Wall of the connection box behind a robot's base. Sizes run from the middle of the base's rear face, at foot level.

- Bolts to that face with four M8 screws, 300 apart across and 120 apart in height, centred 102 up. The face has a cable opening 210 wide, open at the bottom, whose top edge is 100 up.
- A floor plate is welded on at 12 up, a lid rim at 185.65 up.
- Its back carries a power connector: cutout 35 x 112, centred 150 right and 88 up, with four M4 clinch nuts (5.4 holes) at 32 x 130 round it.
- Four M25 fittings in 25.5 holes: 60 right and 60 left, both 140 up; 100 left, 70 up; 170 left, 50 up.
- Room: 260 to the rear, 500 to either side.
- Takes the tug of floor cables and the odd boot, in a dusty hall.
- 1,200 a year.

The connectors spread over 350 mm, but the screws on the base are only 300 apart. So the wall is narrow at the base and wide at the back: 453 mm across, 220 mm deep, with a slanted knee on each side.

One strip of 3.04 mm mild steel, laser-cut and bent six times, makes all of it. It is open only toward the base, so no corner needs an upright weld. All cutouts are lasered in the flat.

The two ends turn inward as 40 mm flanges. They stop 135 mm from the middle, 30 mm clear of the cable opening, and take the M8 screws from inside the box, where no boot reaches them. The inside bend radius equals the sheet's thickness.

The strip is 173.65 mm high and fills the space between floor and rim, so both are welded along its edges. Powder coat follows the welding, with the power connector's seat masked: the box is earthed through that bare metal.

The part in OpenSCAD (millimetres):

```openscad
// Connector box. The origin lies at foot level, 377 ahead of the middle of the base's rear face; x points forward, y left and z up.

$fn = 96;
eps = 0.01;

CLEARANCE = 9;  // M8
CLINCH = 5.4;  // M4
SHEET = 3.04;
CENTRE = [[0, 0]];

BASE_REAR = -377;
BASE_UNDER = 12;
BASE_TOP = 192;
BOX_REAR = -597;
BOX_HALF = 225;
BOX_KNEE = -440;
BOX_NECK = 175;
BOX_LIP = 40;
BOX_RIM = 6.35;
BOX_PATH = [
    [BASE_REAR - SHEET / 2, -BOX_NECK],
    [BOX_KNEE, -BOX_HALF],
    [BOX_REAR + SHEET / 2, -BOX_HALF],
    [BOX_REAR + SHEET / 2, BOX_HALF],
    [BOX_KNEE, BOX_HALF],
    [BASE_REAR - SHEET / 2, BOX_NECK]
];
BEND = 1.5 * SHEET;  // radius at the middle of the sheet
BOX_BOLTS = grid(300, 120);
POWER_AT = [-150, 88];  // bulkhead housing of size 24B; its seat is left bare of paint
POWER_CUTOUT = [35, 112];
POWER_BOLTS = grid(32, 130);
PANEL_HOLES = [[-60, 140], [60, 140], [100, 70], [170, 50]];  // signal, bus, air, oil
PANEL_THREAD = 25;

function grid(wide, high) = [for (i = [-1, 1], j = [-1, 1]) [i * wide / 2, j * high / 2]];

// Looks to the rear, with x to the left and y down.
module behind(x, y = 0, z = 0) {
    translate([x, y, z]) rotate([-90, 0, 90]) children();
}

module pierce(spots, d, deep = 20) {
    for (spot = spots)
        translate(spot) cylinder(d = d, h = 2 * deep, center = true);
}

// The area within the bent sheet, grown by a distance from its middle.
module outline(grow) {
    offset(r = BEND + grow) offset(delta = -BEND) polygon(BOX_PATH);
}

module profile() {
    gap = 2 * (BOX_NECK - BOX_LIP);
    difference() {
        outline(SHEET / 2);
        outline(-SHEET / 2);
        // open front between the lips
        translate([BASE_REAR - SHEET - eps, -gap / 2])
            square([SHEET + 2 * eps, gap]);
    }
}

difference() {
    translate([0, 0, BASE_UNDER])
        linear_extrude(height = BASE_TOP - BOX_RIM - BASE_UNDER) profile();

    behind(BASE_REAR, 0, 102) pierce(BOX_BOLTS, CLEARANCE, 4);

    behind(BOX_REAR, POWER_AT[0], POWER_AT[1]) {
        pierce(POWER_BOLTS, CLINCH);
        cube([POWER_CUTOUT[0], POWER_CUTOUT[1], 20], center = true);
    }

    for (socket = PANEL_HOLES)
        behind(BOX_REAR, socket[0], socket[1]) pierce(CENTRE, PANEL_THREAD + 0.5);
}
```
